One end bay of a machine's electrical cabinet needs a fixed closure that also takes the mains cord. The opening is 726.7 mm wide between two slotted posts and 388 mm high; M6 slot nuts in the posts' facing sides sit 20 mm behind the outer face, 120 mm above and below mid-height. Seen from inside, with the middle of the opening as datum, it carries a 22 mm stop button 250 mm left and 129 mm up, an M20 gland for the door-switch cable 60 mm right and 120 mm down, and an M20 gland for the mains cord 280 mm right and 130 mm down, for six cabinets a year in a dry room. A wire from the cabinet's earth bar ends at an M4 welding stud on the panel's inner face, 303 mm right and 40 mm up.

People hit a stop button hard, so a flat sheet held at its edges would drum. I fold all four edges of 1.5 mm DC01 inward, which stiffens the face and gives the side screws something to pass through.

- The panel is 725.7 × 384 mm. That leaves 0.5 mm at each post for a shim and 2 mm above and below.
- The side flanges are 32 mm deep, so the 6.6 mm holes at 20 mm keep 12 mm to the edge. No screw shows outside.
- The top and bottom flanges need no holes and are 20 mm deep. They stop 4 mm short of each side, clear of the corner bends.
- The button hole is 22.3 mm and the gland holes 20.3 mm, all cut by laser with the outline before folding. The earth stud, a bought part that the program leaves out, is welded on after folding and masked, so that its ring terminal meets bare metal: a loose mains core could otherwise make the panel live. Paint follows.

CAD program (build123d, mm):

```python
"""Mains panel."""

from types import SimpleNamespace as Sizes
from build123d import *

X = Vector(1, 0, 0)
Z = Vector(0, 0, 1)
SIDES = (-1, 1)
CLEAR = {3: 3.4, 4: 4.5, 5: 5.5, 6: 6.6, 8: 9, 10: 11, 12: 13.5}
SHIM = 0.5  # picked from 0.1 to 1 at assembly
CELL = 40
BASE = Sizes(length=3900, width=2500, under=92, top=560, post=2 * CELL)
BAY_Y = (BASE.width - BASE.post) / 3
DOOR = Sizes(side=593, end=722, height=384, t=1.5, depth=20, inset=32, gap=2, pin_x=20, pin_z=5.5, screws=(55, 100), pull_x=115, swing=152)
PANEL = Sizes(width=BAY_Y - BASE.post - 2 * SHIM, depth=32, inset=4, screws=240)
MAINS_GLAND_AT = (280, -130)
SAFETY_GLAND_AT = (60, -120)
REAR_STOPS_AT = {"Stop panel": (250, 129), "Mains panel": (-250, 129)}  # x and y of the stop button on each of two panels
BUTTON_HOLE, GLAND_HOLE = 22.3, 20.3  # IEC 60947-5-1 and M20


def at(point, way=Z, across=None):
    """A place whose z axis points along way."""
    return Plane(origin=point, z_dir=way, x_dir=across).location


def bosses(points, way, d, length, mode=Mode.ADD):
    with Locations(*[at(p, way) for p in points]):
        Cylinder(d / 2, length, align=(Align.CENTER, Align.CENTER, Align.MIN), mode=mode)


def holes(points, way, d, depth):
    """Holes in a face that looks along way."""
    bosses(points, -way, d, depth, Mode.SUBTRACT)


def channel(plane, width, depth, t, length):
    """Sheet bent to a U at an inside radius of one thickness, centred on the plane."""
    with BuildSketch(plane) as section:
        with Locations((0, depth)):
            RectangleRounded(width, 2 * depth, 2 * t)
            RectangleRounded(width - 2 * t, 2 * (depth - t), t, mode=Mode.SUBTRACT)
            Rectangle(width, depth, align=(Align.CENTER, Align.MIN), mode=Mode.SUBTRACT)
    extrude(section.sketch, length / 2, both=True)


def folded_tray(width, depth, inset):
    """A door or panel: its outside on z = 0, four flanges folded inward."""
    channel(Plane.XZ, width, depth, DOOR.t, DOOR.height - 4 * DOOR.t)
    channel(Plane.YZ, DOOR.height, DOOR.depth, DOOR.t, width - 2 * inset)


def panel_screws(side):
    return [(side * PANEL.width / 2, end * PANEL.screws / 2, CELL / 2) for end in SIDES]


def blank_panel():
    folded_tray(PANEL.width, PANEL.depth, PANEL.inset)
    for side in SIDES:
        holes(panel_screws(side), X * side, CLEAR[6], DOOR.t)


def panel(*openings):
    with BuildPart() as part:
        blank_panel()
        for place, d in openings:
            holes([(*place, 0)], -Z, d, DOOR.t)
    return part.part


result = panel((REAR_STOPS_AT['Mains panel'], BUTTON_HOLE), (SAFETY_GLAND_AT, GLAND_HOLE), (MAINS_GLAND_AT, GLAND_HOLE))
```
